Design the piston of an air cylinder of 304.8 mm steel bore that works at 13.8 bar against 1 bar of return air, with 80 mm of stroke between two flat end faces 128 mm apart. It sits on a rod with a 65 mm shoulder, a 52 mm seat and an M50 x 1.5 thread that ends 46.5 mm from the shoulder, and is held by a nut 70 mm across and 14 mm high; the air enters through the middle of the cap on the nut's side, and the last 8 mm of bore there are only 304 mm wide. It works from -20 to 70 °C in the sun, must not scrape the bore, and 60 a year are needed.

The end faces leave 128 - 80 = 48 mm for the piston. Steel would be needlessly heavy, so I turn it from a disc sawn out of 6061-T6 plate. The rod's shoulder presses on it with 93.7 kN over about 810 mm², or 115 MPa, which this alloy stands.

Aluminium grows more than the steel bore: 304 x 0.000011 x 50 = 0.17 mm by 70 °C. The rim is therefore 304.2 mm, and a plastic guide band between the two seal grooves runs with 0.2 mm of play and keeps metal off metal. The grooves take 7 mm O-rings with 17 % squeeze.

A 96 mm recess leaves a 30 mm web and sinks nut and rod end below the back face, so the piston can meet the cap. There the rim steps down to 302.2 mm for the narrow end of the bore. A 1 mm relief, 280 mm across, lets air reach most of the face at once.

The part in CadQuery (millimetres):

```python
"""Piston."""

import cadquery as cq

BORE_D = 304.8
ROD_SEAT_D = 52
PISTON_D, PISTON_T, PISTON_WEB, PISTON_RECESS_D = BORE_D - 0.6, 48, 30, 96
PISTON_GROOVE_R, PISTON_GROOVE_W, PISTON_GROOVES = 146.6, 7.9, (8, 30)
BAND_T, BAND_W, BAND_Z, BAND_PLAY = 1.5, 5.6, 19, 0.2
BAND_R = (BORE_D - BAND_PLAY) / 2 - BAND_T
RELIEF_R, RELIEF_H = 140, 1


def make_piston():
    r, ri = PISTON_D / 2, ROD_SEAT_D / 2
    cuts = sorted([*[(z, PISTON_GROOVE_W, PISTON_GROOVE_R) for z in PISTON_GROOVES], (BAND_Z, BAND_W, BAND_R)])
    grooves = [p for z, width, root in cuts for p in ((r, z - width / 2), (root, z - width / 2), (root, z + width / 2), (r, z + width / 2))]
    profile = [
        (ri + 1, 0), (r - 1, 0), (r, 1), *grooves, (r, PISTON_T - 11), (r - 1, PISTON_T - 11), (r - 1, PISTON_T), (RELIEF_R, PISTON_T),
        (RELIEF_R, PISTON_T - RELIEF_H), (PISTON_RECESS_D / 2, PISTON_T - RELIEF_H), (PISTON_RECESS_D / 2, PISTON_WEB), (ri, PISTON_WEB), (ri, 1),
    ]
    return cq.Workplane("XZ").polyline(profile).close().revolve(360, (0, 0, 0), (0, 1, 0))


result = make_piston()
```
